At the shoulder corner of a collaborative robot, a lid closes the opening over the drive electronics. People may bump into it. Datum: the casting's flat seat, Z outward.
- Seat Ø138; foam gasket from Ø125 to Ø138, with a tab 9.9 mm wide round each screw's sleeve, inward to radius 57, to be squeezed from 1.5 to 1.0 mm.
- Four M3×8 screws on Ø124 at 0°, 90°, 180° and 270°, with 4 mm in the casting. Each bears on a steel sleeve, Ø4.5 × 4, that stands on the seat.
- Circuit board inside: Ø124, top at Z 4.6, notched 11.1 mm wide round each screw, inward to radius 56.4.
- No outer edge that a person can strike may be sharper than 20 mm radius, apart from screw recesses and the foot beside the casting.
- Hosed down; taken off for service.
- 500 a year.

A rounded shell that people can knock and hoses can hit suits PC-ABS, and 500 a year pays for a simple two-part mould. The dome is 48 mm high. Its side leans in by 28° and runs into the top through a 28 mm radius, softer than the 20 asked. The lean also lets it leave the mould.

The wall is 2.5 mm. Each screw sits in a recess 6.5 mm wide that is open to the side, so a driver goes straight in. The recess has its own wall, about 1.7 mm thick, which passes through the board's notch and keeps water out of the shell.

Under each head the floor is 3 mm. With 1 mm of gasket that equals the 4 mm sleeve, so the screw tightens on steel and the foam gets its set squeeze. Holes of Ø4.46 grip the sleeves, and the recesses have 1° of draft.

The model, in FreeCAD:

```python
"""Shoulder cover. Z = 0 is its foot, which stands on the squeezed gasket, 1 mm above the casting's seat."""

import math
import FreeCAD as App
import Part
from FreeCAD import Vector

# housing
RIM = 138
# corner cover
DOME = 48
DOME_LEAN = 28
DOME_EDGE = 28
SCREW_HEAD = 5.5
COVER_WALL = 2.5
COVER_FLOOR = 3
COVER_INSET = 7
LIMITER, LIMITER_PRESS = 4.5, 0.04  # steel sleeves take the load of each screw through plastic
DRAFT = 1

circle = RIM - 2 * COVER_INSET


def tongue(width, inner, outer, z):
    """A strip along a radius, round at its inner end."""
    start, end = Vector(inner, width / 2, z), Vector(inner, -width / 2, z)
    arc = Part.Arc(start, Vector(inner - width / 2, 0, z), end).toShape()
    lines = Part.makePolygon([end, Vector(outer, -width / 2, z), Vector(outer, width / 2, z), start])
    return Part.Wire([arc] + lines.Edges)


def dome_section(wall=0):
    """Half the section of a corner cover, or of the room in it."""
    lean, edge, height = math.radians(DOME_LEAN), DOME_EDGE - wall, DOME - wall
    foot = RIM / 2 + 0.6 - wall / math.cos(lean)
    centre = (foot - (height - edge) * math.tan(lean) - edge / math.cos(lean), height - edge)
    arc = [Vector(centre[0] + edge * math.cos(t), 0, centre[1] + edge * math.sin(t))
           for t in (lean, (lean + math.pi / 2) / 2, math.pi / 2)]
    if wall:
        lip = [Vector(foot, 0, 0)]
    else:
        lip = [Vector(foot - 1.5 * math.tan(lean) + 0.03, 0, 0), Vector(foot - 1.5 * math.tan(lean), 0, 1.5)]
    lines = Part.makePolygon([arc[2], Vector(0, 0, height), Vector(0, 0, 0)] + lip + [arc[0]])
    return Part.Face(Part.Wire([Part.Arc(*arc).toShape()] + lines.Edges))


def drafted(width, inner, outer, angle, z0, z1, draft=DRAFT):
    """A tongue that widens toward +Z."""
    more = 2 * (z1 - z0) * math.tan(math.radians(draft))
    strip = Part.makeLoft([tongue(width, inner, outer, z0), tongue(width + more, inner, outer, z1)], True, True)
    return strip.rotated(Vector(0, 0, 0), Vector(0, 0, 1), angle)


def cover_outside():
    """The cover as a solid, with the recesses of its screws."""
    outside = dome_section().revolve(Vector(0, 0, 0), Vector(0, 0, 1), 360)
    return outside.cut([drafted(SCREW_HEAD + 1, circle / 2, RIM, angle, COVER_FLOOR, DOME) for angle in (0, 90, 180, 270)])


def cover_inside():
    inside = dome_section(COVER_WALL).revolve(Vector(0, 0, 0), Vector(0, 0, 1), 360)
    return inside.cut([drafted(SCREW_HEAD + 4.4, circle / 2, RIM, angle, 0, DOME) for angle in (0, 90, 180, 270)])


def cover_holes():
    radius = (LIMITER - LIMITER_PRESS) / 2
    places = [(circle / 2, 0), (0, circle / 2), (-circle / 2, 0), (0, -circle / 2)]
    return [Part.makeCylinder(radius, COVER_FLOOR, Vector(x, y, 0)) for x, y in places]


cover = cover_outside().cut(cover_inside())
cover = cover.cut(cover_holes())

result = cover
Part.show(result)
```
